- Task: hold the six terminals of a 380 V motor apart from each other and from the earthed metal box round them. Line current is 8 A.
- Datum: the board's middle and underside.
- Box: two bosses with M5 threads, 10 mm to either side of the middle along the board. The fixing screws are 12 mm long, with heads of Ø9.5 × 3.7 mm.
- Terminals: M5 × 20 hexagon bolts as studs, heads 8 mm across flats and 3.5 mm high, in two rows of three, 20 mm apart both ways. The fitter tightens the nuts from above only.
- Links: three, 10 mm wide, each join two studs across the rows. They lie on a 4.7 mm nut and a 0.8 mm lug.
- Room: lead lugs hang down 21.5 mm either side of the middle line; an earth screw's seat begins 32 mm along it.
- Joints may run hot if a nut works loose.
- Make 3,000 a year.

The board is an insulator that must also stop six bolts from turning. It is moulded in phenolic, pressed from a weighed charge: the resin insulates and doesn't soften if a joint runs hot.

- **Size:** 60 × 38 × 12 mm, which fits between the hanging lugs and short of the earth screw.
- **Stud pockets:** six hexagons, 8.2 mm across flats, open underneath and trap the bolt heads, so one spanner from above is enough. They are 7 mm deep for a 3.5 mm head, which keeps live metal 3.5 mm inside the board. A 5 mm deck remains for the studs to clamp.
- **Spacing:** with studs 20 mm apart, 10 mm of air is left between neighbouring links.
- **Fixing screws:** these are earthed, and live links pass above them on either side. Their heads are sunk until they lie 4.3 mm below the top, which puts 9.8 mm between head and link.

CAD program (CadQuery, mm):

```python
"""Terminal board. Six studs, whose heads are trapped in pockets underneath."""

import math

import cadquery as cq

CLEAR = {4: 4.5, 5: 5.5, 6: 6.6, 8: 9, 10: 11}
HEX = {5: (8, 3.5, 4.7), 8: (13, 5.3, 6.8), 10: (16, 6.4, 8.4)}   # across flats, head, nut
BOARD_L, BOARD_W, BOARD_H, BOARD_DECK, STUD_PITCH = 60, 38, 12, 5, 20
DRAFT = 1   # degrees

STUDS = [(i * STUD_PITCH, s * STUD_PITCH / 2) for s in (-1, 1) for i in (-1, 0, 1)]   # U1 V1 W1, then W2 U2 V2

# Pockets and stud holes are widest at the underside
slope = math.tan(math.radians(DRAFT))
pocket_depth = BOARD_H - BOARD_DECK
pocket_flats = HEX[5][0] + 0.2 + 2 * pocket_depth * slope
hole_d = 5.2 + 2 * BOARD_H * slope

board = (
    cq.Workplane("XY")
    .placeSketch(cq.Sketch().rect(BOARD_L, BOARD_W).vertices().fillet(4))
    .extrude(BOARD_H, taper=DRAFT)
)

pockets = (
    cq.Workplane("XY")
    .pushPoints(STUDS)
    .polygon(6, pocket_flats / math.cos(math.radians(30)))
    .extrude(pocket_depth, taper=DRAFT)
)
stud_holes = (
    cq.Workplane("XY")
    .pushPoints(STUDS)
    .circle(hole_d / 2)
    .extrude(BOARD_H, taper=DRAFT)
)
board = board.cut(pockets).cut(stud_holes)

# Stepped holes for the fixing screws
screw_hole = (
    cq.Workplane("XZ")
    .polyline([(0, 0), (CLEAR[5] / 2, 0), (CLEAR[5] / 2 + 0.1, 4), (5, 4), (5.2, BOARD_H), (0, BOARD_H)])
    .close()
    .revolve(360, (0, 0, 0), (0, 1, 0))
)
for s in (-1, 1):
    board = board.cut(screw_hole.translate((s * STUD_PITCH / 2, 0, 0)))

result = board
```
